Closing a quadcopter's electronics bay from above, this plate also holds down four arms, each of which pushes about 65 N in its plane at full thrust, and carries a 140 g action camera on a 20 mm strap. Measured on its inner face from the point where the arms' centre lines cross (nose −x, z up), the arms lie at 45°, 19.5 mm wide, with M3 threads 36.8 and 51.8 mm out; warm circuit boards below end in nuts on 20 x 20 mm, 1.8 mm under the face, and the strap must pass over them. A 19 mm wide nose camera swings back to x = −42, its guards take M2 screws at (−40.9, ±14.5), a tail block meets the plate at x = 69.3 with M2 screws at y = ±10.3, z = 1, and a loose receiver, 4 mm thick and 16 mm wide, stands at x = 66 with its top at z = −3.8; the shop needs 50 a year for use in full sun.

The strap and the heat shape this plate. A recess of 34 x 32 mm, 2 mm deep, raises the room over the nuts from 1.8 to 3.8 mm, and its 45° sides let the strap slide past. Nineteen countersunk vents in three rows let air to the boards.

With 4 mm elsewhere it is strong enough. Two arms together push 2 x 65 x cos 45° = 92 N along the plate, and the waist keeps about 80 mm² at recess and vents, so the mean stress there is little over 1 MPa.

It is printed in ASA for the sun, outer face down, so that recess, tail pads and lugs face up and need no support. The pads thicken the tail to 6 mm round the M2 inserts lying in its edge. Two lugs beside the tail notch end 0.1 mm above the receiver and shut it in. The nose notch is 21 mm wide, 2 mm more than the camera.

CAD program (build123d, mm):

```python
"""Top plate."""

import math
from build123d import *

PLATE_T = 4
BAY_H = 18  # the bay's height, and the depth of an arm
Z_TOP = PLATE_T + BAY_H
ARM_ANGLES = {"front left": 225, "front right": 135, "rear right": 45, "rear left": 315}
ARM_SCREWS = (36.8, 51.8)  # along each arm, from the centre
M3_CLEAR, M2_CLEAR = 3.4, 2.4
INSERT_L = 4
INSERT_M2_D = 3
INSERT_ROOM = 1  # behind an insert, for the melt
LEAD_IN = 0.3
NOSE_X, TAIL_X = -45, 69.3
WAIST_W, TAIL_W, ROOT_W = 42, 35, 19.5
LOBE_SHOULDER, LOBE_TIP, LOBE_TIP_W = 49, 57.5, 8.6  # along the arm
NOSE_NOTCH_X, NOSE_NOTCH_W, NOSE_NOTCH_R = -38, 21, 5.5
NOSE_EAR = ((-49, 15.5), (-40.3, 20))  # outer edge of the ear that carries a guard
TAIL_ROOT = (40.3, 20.2)
TAIL_NOTCH_X, TAIL_NOTCH_W, TAIL_NOTCH_R = 61, 12, 4.5
PLATE_CHAMFER = 1.8
TAIL_PAD_X, TAIL_PAD_H = 64, 2  # the plate thickens round the lying inserts
VENT_PITCH, VENT_CHAMFER = 13.1, 0.7
VENT_MID_X, VENT_MID_D, VENT_MID_N = -27.7, 6.8, 7
VENT_SIDE_X = -21.1
VENT_SIDE = ((10.2, 5.2), (10.6, 5.8), (10.8, 6), (10.8, 6), (10.6, 5.8), (10.2, 5.2))  # offset, diameter
RECESS = (34, 32, 2)  # in the inner face, for the strap over the stack's nuts
GUARD_SCREW = (-40.9, 14.5)
TAIL_SCREW_Y, TAIL_SCREW_Z = 10.3, 3
RX_SIZE, RX_AT = (4, 16, 10), (66, 0, 13.2)  # the receiver's size and centre; its height counts from Z_TOP below the inner face
RX_WALL = 1.1
RX_PLAY = 0.1
ON_BASE = (Align.CENTER, Align.CENTER, Align.MIN)


def turned(x, y, angle):
    c, s = math.cos(math.radians(angle)), math.sin(math.radians(angle))
    return x * c - y * s, x * s + y * c


def rounded_outline(corners):
    """A face through corners (x, y, radius)."""
    if sum(a[0] * b[1] - b[0] * a[1] for a, b in zip(corners, [*corners[1:], corners[0]])) < 0:
        corners = corners[::-1]
    face = Face(Wire.make_polygon([(x, y) for x, y, _ in corners]))
    for x, y, radius in corners:
        if radius:
            face = face.fillet_2d(radius, [face.vertices().sort_by_distance((x, y, 0))[0]])
    return face


def both_sides(x, y):
    return [(x, -y), (x, y)]


ARM_HOLES = [turned(r, 0, angle) for angle in ARM_ANGLES.values() for r in ARM_SCREWS]
VENTS = [(VENT_MID_X + k * VENT_PITCH, 0, VENT_MID_D) for k in range(VENT_MID_N)] + [
    (VENT_SIDE_X + k * VENT_PITCH, side * y, d) for side in (-1, 1) for k, (y, d) in enumerate(VENT_SIDE)]


def plate_blank():
    """The plate before its lugs, recess, vents and guard holes: inner face on z = 0, chamfered outer face on top, pads, notch and insert seats at the tail."""
    lobe = [(*turned(LOBE_TIP, -LOBE_TIP_W / 2, 45), 4), (*turned(LOBE_TIP, LOBE_TIP_W / 2, 45), 4),
            (*turned(LOBE_SHOULDER, ROOT_W / 2, 45), 10), (WAIST_W / 2 - ROOT_W / math.sqrt(2), WAIST_W / 2, 8)]
    half = [(TAIL_X + 4, TAIL_W / 2 - 0.4, 0), (*TAIL_ROOT, 9), *lobe, *[(-x, y, r) for x, y, r in lobe[::-1]],
            (*NOSE_EAR[1], 3.5), (*NOSE_EAR[0], 0), (NOSE_EAR[0][0], NOSE_NOTCH_W / 2, 0), (NOSE_NOTCH_X, NOSE_NOTCH_W / 2, NOSE_NOTCH_R)]
    outline = rounded_outline(half + [(x, -y, r) for x, y, r in half[::-1]])
    with BuildPart() as plate:
        with BuildSketch(Plane.XY.offset(-TAIL_PAD_H)):
            add(outline)
        extrude(amount=PLATE_T + TAIL_PAD_H)
        chamfer(plate.faces().sort_by(Axis.Z)[-1].edges(), PLATE_CHAMFER)
        with BuildSketch(Plane.XZ):  # square ends, and the ramp up to the tail pad
            Polygon((NOSE_X, 0), (TAIL_PAD_X - TAIL_PAD_H, 0), (TAIL_PAD_X, -TAIL_PAD_H), (TAIL_X, -TAIL_PAD_H),
                    (TAIL_X, PLATE_T + 1), (NOSE_X, PLATE_T + 1), align=None)
        extrude(amount=LOBE_TIP, both=True, mode=Mode.INTERSECT)
        with BuildSketch(Plane.XY.offset(-TAIL_PAD_H)):
            with Locations((TAIL_X, 0)):
                RectangleRounded(2 * (TAIL_X - TAIL_NOTCH_X), TAIL_NOTCH_W, TAIL_NOTCH_R)
        extrude(amount=PLATE_T + TAIL_PAD_H, mode=Mode.SUBTRACT)
        chamfer([e for e in plate.faces().sort_by(Axis.Z)[-1].edges()
                 if e.center().X > TAIL_NOTCH_X - 1 and abs(e.center().Y) < TAIL_NOTCH_W / 2 + 0.1], VENT_CHAMFER)
        with Locations(*[(x, y, PLATE_T) for x, y in ARM_HOLES]):
            CounterSinkHole(M3_CLEAR / 2, M3_CLEAR / 2 + LEAD_IN, counter_sink_angle=90)
        with Locations(*[Plane.YZ.offset(TAIL_X) * Pos(y, PLATE_T - TAIL_SCREW_Z) for y in (-TAIL_SCREW_Y, TAIL_SCREW_Y)]):
            CounterSinkHole(INSERT_M2_D / 2, INSERT_M2_D / 2 + LEAD_IN, INSERT_L + INSERT_ROOM, 90)
    return plate.part


def over_receiver(z, top):
    """The places, either side of the tail notch, of what holds the receiver's ends, and the size of each block."""
    inner, outer = TAIL_NOTCH_W / 2 + 0.2, RX_SIZE[1] / 2 + RX_PLAY + RX_WALL
    return [(x, y, z) for x, y in both_sides(RX_AT[0], (inner + outer) / 2)], (RX_SIZE[0] + 2 * (RX_PLAY + RX_WALL), outer - inner, top - z)


blank = plate_blank()
lugs, lug = over_receiver(RX_AT[2] + RX_SIZE[2] / 2 + RX_PLAY - Z_TOP, 0)
with BuildPart() as plate:
    add(blank)
    with Locations(*lugs):
        Box(*lug, align=ON_BASE)
    with BuildSketch():  # its sloping sides let a strap slide past
        RectangleRounded(*RECESS[:2], 4)
    extrude(amount=RECESS[2], taper=45, mode=Mode.SUBTRACT)
    for x, y, d in VENTS:
        with Locations((x, y, PLATE_T)):
            CounterSinkHole(d / 2, d / 2 + VENT_CHAMFER, counter_sink_angle=90)
    with Locations(*[(x, y, PLATE_T) for x, y in both_sides(*GUARD_SCREW)]):
        Hole(M2_CLEAR / 2)

result = plate.part
```
